- Job: stands at the foot of a column and carries a vertical lift screw that raises a sealing head.
- Datum: screw axis, and the top of the foot plate as z = 0.
- Screw foot: 12 mm journal in a bush 16 mm outside and 18 long, from z = 0. Thrust bearing 26 mm outside, 9 high, with its underside at z = 18.
- Column: a lipped channel. Back wall's inner face 27 mm from the axis, with two 9 mm holes 30 mm to each side at z = 11; the wall is 3 mm thick. Side walls' inner faces at 49 mm each way.
- Front lips: inner faces 19 mm from the axis, outer faces 22 mm, with a 72 mm opening between them.
- Load: 7 kN straight down when someone cranks the head hard against its top stop.
- Dry room; 1,200 a year.

The load goes straight down into the foot plate, so a plain block of S235 is enough. Under the thrust washer, 7,000 N on the ring between 16 and 26 mm is about 21 N/mm².

It is milled from plate. The 16 mm bush bore and the washer's recess are cut in one set-up, so they share an axis. The recess is 26.1 mm wide and 4 deep: the bush centres the screw, and the washer is left to float. Bush length plus recess makes the block 22 mm high.

In plan it is 96 x 45 mm, 1 mm clear of the side walls and lips. That would leave only 4.9 mm of wall between recess and front face. A bulge of 3 mm, standing in the column's opening, brings it to 7.9 mm and still stays 1 mm inside the column's face.

Two M8 threads, 19 mm deep, draw the block against the back wall.

The model, in OpenSCAD:

```openscad
// Bottom block. Stands on the foot plate and takes the head's weight through the thrust bearing.

$fn = 96;
eps = 0.01;

SIDES = [-1, 1];
PLAY = 0.1;  // added to the recess in which the thrust washer floats
PITCH = [[2.5, 0.45], [3, 0.5], [4, 0.7], [5, 0.8], [6, 1], [8, 1.25]];  // ISO 261 coarse threads
CHAIN_PITCH = 9.525;
BASE_L = 750;
BASE_Z = 100;
BASE_H = 50;
BASE_TOP = BASE_Z + BASE_H;
SIDE_W = 80;
SIDE_X = (BASE_L - SIDE_W) / 2;
COLUMN_X = SIDE_X;
COLUMN_W = 52;
COLUMN_D = 104;
COLUMN_T = 3;
COLUMN_IN = COLUMN_X - COLUMN_W / 2;
COLUMN_OUT = COLUMN_X + COLUMN_W / 2;
COLUMN_ROWS = 60;
FOOT_T = 8;
FOOT_TOP = BASE_TOP + FOOT_T;
BOTTOM_BOLT_Z = 169;
LIFT_SPAN = 69.5;  // between the screws, in chain pitches
SCREW_X = LIFT_SPAN * CHAIN_PITCH / 2;
BOTTOM_BLOCK_H = 22;
// play to the side walls and lips, corner radius, and depth of the threads
END_BLOCK_PLAY = 1;
END_BLOCK_R = 5;
END_BLOCK_TAPS = 19;
// the front wall's bulge round the bearing, in the column's opening
BULGE = 3;
BULGE_ROOT = 40;
BULGE_CREST = 24;
BULGE_R = 10;
THRUST_SEAT = 4;
BUSH_D = 16;
THRUST_OD = 26;  // outside diameter of the housing washer
UP = [0, 0, 0];
DOWN = [180, 0, 0];
RIGHT = [0, 90, 0];

function xy(p) = [p[0], p[1]];
function unit(v) = v / norm(v);

// Arc of radius r in the corner p between its neighbours a and b.
function corner(a, p, b, r) =
    let (
        u = unit(a - p),
        v = unit(b - p),
        half = acos(u * v) / 2,
        centre = p + unit(u + v) * r / sin(half),
        from = p + u * r / tan(half) - centre,
        start = atan2(from[1], from[0]),
        sweep = sign(cross(v, u)) * (180 - 2 * half),
        n = ceil($fn * abs(sweep) / 360)
    )
    [for (i = [0 : n]) centre + r * [cos(start + sweep * i / n), sin(start + sweep * i / n)]];

// A face through corners [x, y, radius].
module outline(points) {
    n = len(points);
    polygon([
        for (i = [0 : n - 1])
            each corner(xy(points[(i + n - 1) % n]), xy(points[i]), xy(points[(i + 1) % n]), points[i][2])
    ]);
}

// Holes into a face that looks that way.
module drill(way, places, d, depth) {
    for (p = places)
        translate(p) rotate(way) translate([0, 0, -depth])
            cylinder(d = d, h = depth + eps);
}

// Blind threads, with the core hole three pitches deeper.
module tap(way, places, m, depth) {
    pitch = lookup(m, PITCH);
    drill(way, places, m, depth);
    drill(way, places, round(10 * (m - pitch)) / 10, depth + 3 * pitch);
}

// A block inside the column, round the lift screw, whose axis is x = y = 0; two M8 bolts draw its outer face to the back wall.
// face is that wall's distance from the machine's middle, as SCREW_X is the screw's.
module column_block(height, face, bolt_z) {
    inner = COLUMN_IN + COLUMN_T + END_BLOCK_PLAY - SCREW_X;
    outer = face - SCREW_X;
    d = COLUMN_D / 2 - COLUMN_T - END_BLOCK_PLAY;
    half = [
        [outer, d, END_BLOCK_R],
        [inner, d, END_BLOCK_R],
        [inner, BULGE_ROOT / 2, BULGE_R],
        [inner - BULGE, BULGE_CREST / 2, BULGE_R]
    ];
    difference() {
        linear_extrude(height)
            outline(concat(half, [for (i = [len(half) - 1 : -1 : 0]) [half[i][0], -half[i][1], half[i][2]]]));
        tap(RIGHT, [for (s = SIDES) [outer, s * COLUMN_ROWS / 2, bolt_z]], 8, END_BLOCK_TAPS);
    }
}

difference() {
    column_block(BOTTOM_BLOCK_H, COLUMN_OUT - COLUMN_T, BOTTOM_BOLT_Z - FOOT_TOP);
    drill(DOWN, [[0, 0, 0]], BUSH_D, BOTTOM_BLOCK_H);  // H7
    drill(UP, [[0, 0, BOTTOM_BLOCK_H]], THRUST_OD + PLAY, THRUST_SEAT);  // the washer floats, since the bush centres the screw
}
```
